Design the rear closure of a bench dispenser: 500 a year, handled by service staff, and the only way out for the heat of the electronics, as there is no fan.

From the base's front left corner on the bench (x right, y back, z up), the cover's rear edge lies at y 277. It spans x -5 to 432 at z 120 and tucks in 2.3° below that, down to z 29.3, which is 0.8 mm above the base's top. Its sides lean in 0.6° toward the front. Its top is z 177 left of x 222 and z 203 right of it. A moulding gate leaves a 6 mm stub on that edge at x 242.

Two frames end at y 277 with M4 threads at x 11 and 380, z 50 and 90. The cover's 3 mm sides have screw holes 10 mm in from the rear, at z 45 and 162.

Fit two USB sockets at x 290 and 340, z 104, each on two M3 screws 29 mm apart, and a cable clip on an M3 screw at x 392, z 136. A 12 mm power jack and a 19 x 13 snap-in switch face right, inside a recess at z 81 to 125. An added pump needs two 12 mm holes at x 80.5 and 200.5, y 265, above the cover.

The panel ties the cover's sides to the frames and holds sockets that get pushed and pulled, so I use 1.5 mm DC01 steel, laser cut, bent and powder coated.

All the faces come from one blank. A flange on the right turns forward at x 426, 6 mm inside the cover's side, and holds the jack and the switch. Two 21 mm wide tabs fold forward over the cover's top with the 12 mm holes for the added pump.

Four side tabs, 14 mm wide, lie 3.5 mm inside the cover's outer face, so they clear its 3 mm wall by 0.5 mm at the rear edge. The wall leans in by 0.18 mm over the tabs' 17 mm, which leaves 0.3 mm at their ends before coating. At 3.2 mm inside, only 0.02 mm would be left there, less than the 0.06 to 0.1 mm of a powder coat. Their 5.4 mm holes take clinch nuts, because a nut there can't be held once the panel is on.

For the heat there are 49 slots of 28 x 3.5 mm, about 47 cm² in all, too narrow for a finger. A notch 10 mm wide and 3 mm deep in the top edge clears the gate's stub.

The front corners of the top tabs, the side tabs and the flange have a 2 mm radius, because square ones can cut a hand, also when the panel is off. So can the edges that the laser leaves. Before coating, all cut edges on both faces are broken by 0.3 mm, except at the clinch nuts' holes, which must stay square to grip the nuts. This break is a note to the sheet-metal shop; the model shows the edges without it.

The model, in FreeCAD:

```python
"""Rear panel."""

import math

import FreeCAD as App
import Part
from FreeCAD import Vector

UP = Vector(0, 0, 1)
FRONT = Vector(0, -1, 0)
REAR = Vector(0, 1, 0)
RIGHT = Vector(1, 0, 0)
CLEARANCE = {2.5: 2.9, 3: 3.4, 4: 4.5}


def lean(run, angle):
    return run * math.tan(math.radians(angle))


DEPTH = 277
HEIGHT = 203
BASE_TOP = 28.5
WALL = 3
SHELL_BOTTOM = BASE_TOP + 0.8  # clear of the cast deck
FLANK_LEFT = -5
FLANK_RIGHT = 432
SHOULDER_Z = 120
TUCK = 2.3
DECK_TOP = 177
TOWER_LEFT = 222
USB_PITCH = 29
POWER_NOTCH = (231, 81, 125)  # front, bottom and top of the opening in the right side
GATE_X, GATE_D = TOWER_LEFT + 20, 6  # the gate lies on the tower's rear edge, where a notch in the rear panel clears its vestige
SHEET = 1.5  # all cut edges are broken by 0.3 before coating, except at the clinch nuts' holes; the break isn't modelled
TAB_CORNER = 2  # rounds the front corners of the tabs and the flange, which hands meet
FLANK_TAB, FLANK_TAB_IN, FLANK_SCREW, CLINCH_HOLE = (17, 14), WALL + 0.5, 10, 5.4  # four tabs of the rear panel are screwed to the sides, which lean in by 0.18 over the tabs' length
FLANK_TABS = [App.Placement(Vector(x - way * lean(SHOULDER_Z - z, tuck), DEPTH, z),
                            App.Rotation(REAR, way * tuck) * App.Rotation(FRONT, Vector(0, 0, -way), Vector(way, 0, 0), "ZXY"))
              for x, way in ((FLANK_LEFT, -1), (FLANK_RIGHT, 1)) for z, tuck in ((45, TUCK), (162, 0))]
FRAME_X = (11, 380)
PANEL_REAR = DEPTH + SHEET
TAB_X, TAB_WIDTH, TAB_FRONT = (80.5, 200.5), 21, 255
FLANGE_X, JACK_AT, SWITCH_AT = 426, (246, 112), (246, 92)
VENT, VENT_PITCH, VENT_ROWS = (28, 3.5), 8, [(42, 132, 5), (335, 176, 12), (165, 104, 16), (165, 146, 16)]  # middle and count of each row
REAR_USB = [(x, 104) for x in (290, 340)]
CLIP_AT = (392, 136)


def sketch(axis, level, points):
    """An outline square to an axis, in the two other axes; a third number rounds that corner."""
    if axis == "x":
        corners = [Vector(level, p[0], p[1]) for p in points]
    elif axis == "y":
        corners = [Vector(p[0], level, p[1]) for p in points]
    else:
        corners = [Vector(p[0], p[1], level) for p in points]
    spans = []
    for i, corner in enumerate(corners):
        radius = points[i][2] if len(points[i]) == 3 else 0
        if radius > 0:
            before = (corners[i - 1] - corner).normalize()
            after = (corners[(i + 1) % len(corners)] - corner).normalize()
            half = before.getAngle(after) / 2
            setback = radius / math.tan(half)
            middle = corner + (before + after).normalize() * (radius / math.sin(half) - radius)
            spans.append((corner + before * setback, middle, corner + after * setback))
        else:
            spans.append((corner,))
    edges = []
    for span, following in zip(spans, spans[1:] + spans[:1]):
        if len(span) == 3:
            edges.append(Part.Arc(*span).toShape())
        edges.append(Part.LineSegment(span[-1], following[0]).toShape())
    return Part.Face(Part.Wire(edges))


def rect(u0, u1, v0, v1, radius=0):
    return [(u0, v0, radius), (u1, v0, radius), (u1, v1, radius), (u0, v1, radius)]


def prism(axis, start, end, points):
    """Extrudes an outline from start to end."""
    return sketch(axis, start, points).extrude({"x": RIGHT, "y": REAR, "z": UP}[axis] * (end - start))


def folded(points, thickness):
    """The section of a bent sheet: points follow one face, the other lies to their left; the inner radius is one thickness."""
    corners = [Vector(p[0], p[1], 0) for p in points]
    runs = [(b - a).normalize() for a, b in zip(corners, corners[1:])]
    sides = [Vector(-run.y, run.x, 0) for run in runs]
    near, far = [], []
    for corner, before, after in zip(corners, [sides[0], *sides], [*sides, sides[-1]]):
        turn = round(before.cross(after).z, 6)
        other = corner + (before + after) * (thickness / (1 + before.dot(after)))
        near.append((corner.x, corner.y, thickness * (2 if turn > 0 else 1) if turn else 0))
        far.append((other.x, other.y, thickness * (1 if turn > 0 else 2) if turn else 0))
    return near + far[::-1]


def round_end(sheet, way, level):
    """Rounds the two corners at the free end of a tab, which lies at level along way."""
    edges = [e for e in sheet.Edges
             if abs(e.Length - SHEET) < 0.001 and abs(e.CenterOfMass.dot(way) - level) < 0.001]
    return sheet.makeFillet(TAB_CORNER, edges)


def slot(x, z, length, width):
    """An upright slot through the panel."""
    r, reach = width / 2, (length - width) / 2
    a, b = Vector(x + r, DEPTH, z - reach), Vector(x + r, DEPTH, z + reach)
    c, d = Vector(x - r, DEPTH, z + reach), Vector(x - r, DEPTH, z - reach)
    wire = Part.Wire([
        Part.LineSegment(a, b).toShape(),
        Part.Arc(b, Vector(x, DEPTH, z + length / 2), c).toShape(),
        Part.LineSegment(c, d).toShape(),
        Part.Arc(d, Vector(x, DEPTH, z - length / 2), a).toShape(),
    ])
    return Part.Face(wire).extrude(REAR * SHEET)


low, high = POWER_NOTCH[1] - 3.5, POWER_NOTCH[2] + 3.5
root, half, ledge = FLANGE_X - 2 * SHEET, TAB_WIDTH / 2, DECK_TOP + SHEET
left, right, tuck = FLANK_LEFT + 0.5, FLANK_RIGHT - 0.5, lean(SHOULDER_Z - SHELL_BOTTOM, TUCK)
reliefs = [(x - half - SHEET, x + half + SHEET) for x in TAB_X]
panel = prism("y", DEPTH, PANEL_REAR, [
    (left + tuck, SHELL_BOTTOM, 2), (right - tuck, SHELL_BOTTOM, 2), (right - 1.8, low - SHEET, 1), (root - SHEET, low - SHEET), (root - SHEET, high + SHEET), (right, high + SHEET, 1),
    (right, HEIGHT - 0.5, 8), (TOWER_LEFT + 0.5, HEIGHT - 0.5, 3), (TOWER_LEFT + 0.5, DECK_TOP - 0.5), (reliefs[1][1], DECK_TOP - 0.5), (reliefs[1][1], DECK_TOP - SHEET),
    (reliefs[1][0], DECK_TOP - SHEET), (reliefs[1][0], ledge), (163, ledge), (162, DECK_TOP - 1), (155, DECK_TOP - 1), (154, ledge), (reliefs[0][1], ledge),
    (reliefs[0][1], DECK_TOP - SHEET), (reliefs[0][0], DECK_TOP - SHEET), (reliefs[0][0], DECK_TOP - 0.5), (left, DECK_TOP - 0.5, 4), (left, SHOULDER_Z)])
panel = panel.cut(prism("y", DEPTH, PANEL_REAR, rect(GATE_X - GATE_D / 2 - 2, GATE_X + GATE_D / 2 + 2, HEIGHT - WALL - 0.5, HEIGHT + 2, 1)))  # clears the housing's gate

bent = []
for x in TAB_X:  # tabs that locate a second pump
    top_tab = prism("x", x - half, x + half, folded([(PANEL_REAR, DECK_TOP - 5), (PANEL_REAR, ledge + SHEET), (TAB_FRONT, ledge + SHEET)], SHEET))
    bent.append(round_end(top_tab, REAR, TAB_FRONT))  # the top tabs' front corners
flange = prism("z", low, high, folded([(FLANGE_X, POWER_NOTCH[0] - 3), (FLANGE_X, PANEL_REAR), (root - 5, PANEL_REAR)], SHEET))
bent.append(round_end(flange, REAR, POWER_NOTCH[0] - 3))  # the flange's front corners

length, width = FLANK_TAB
notch = prism("x", -SHEET, 0, rect(-width / 2 - SHEET, width / 2 + SHEET, -FLANK_TAB_IN - 2.5 * SHEET, 1))
tab = prism("y", -width / 2, width / 2, folded([(length, -FLANK_TAB_IN), (-SHEET, -FLANK_TAB_IN), (-SHEET, -FLANK_TAB_IN - 3 * SHEET)], SHEET))
tab = round_end(tab, RIGHT, length)
tab = tab.cut(Part.makeCylinder(CLINCH_HOLE / 2, SHEET, Vector(FLANK_SCREW, 0, -FLANK_TAB_IN - SHEET)))
panel = panel.cut([notch.transformed(place.toMatrix()) for place in FLANK_TABS])
mouths = [place.multVec(Vector(-SHEET / 2, side * (width / 2 + SHEET), 0)) for place in FLANK_TABS for side in (-1, 1)]
panel = panel.makeFillet(1, [e for e in panel.Edges if any(e.CenterOfMass.distanceToPoint(mouth) < 0.7 for mouth in mouths)])
bent += [tab.transformed(place.toMatrix()) for place in FLANK_TABS]
panel = panel.fuse(bent).removeSplitter()

holes = [Part.makeCylinder(6, SHEET, Vector(x, TAB_FRONT + 10, ledge), UP) for x in TAB_X]
holes.append(Part.makeCylinder(12.2 / 2, SHEET, Vector(FLANGE_X - SHEET, *JACK_AT), RIGHT))
holes.append(prism("x", FLANGE_X - SHEET, FLANGE_X, rect(SWITCH_AT[0] - 9.6, SWITCH_AT[0] + 9.6, SWITCH_AT[1] - 6.5, SWITCH_AT[1] + 6.5)))
screws = [(x, z, CLEARANCE[4]) for x in FRAME_X for z in (50, 90)]
screws += [(x + s * USB_PITCH / 2, z, CLEARANCE[3]) for x, z in REAR_USB for s in (-1, 1)]
screws.append((*CLIP_AT, CLEARANCE[3]))
holes += [Part.makeCylinder(d / 2, SHEET, Vector(x, DEPTH, z), REAR) for x, z, d in screws]
# sockets and vents
for x, z in REAR_USB:
    holes.append(prism("y", DEPTH, PANEL_REAR, rect(x - 8, x + 8, z - 5.5, z + 5.5, 1.5)))
for x, z, count in VENT_ROWS:
    for i in range(count):
        holes.append(slot(x + (i - (count - 1) / 2) * VENT_PITCH, z, *VENT))
panel = panel.cut(holes)

result = panel
Part.show(result)
```
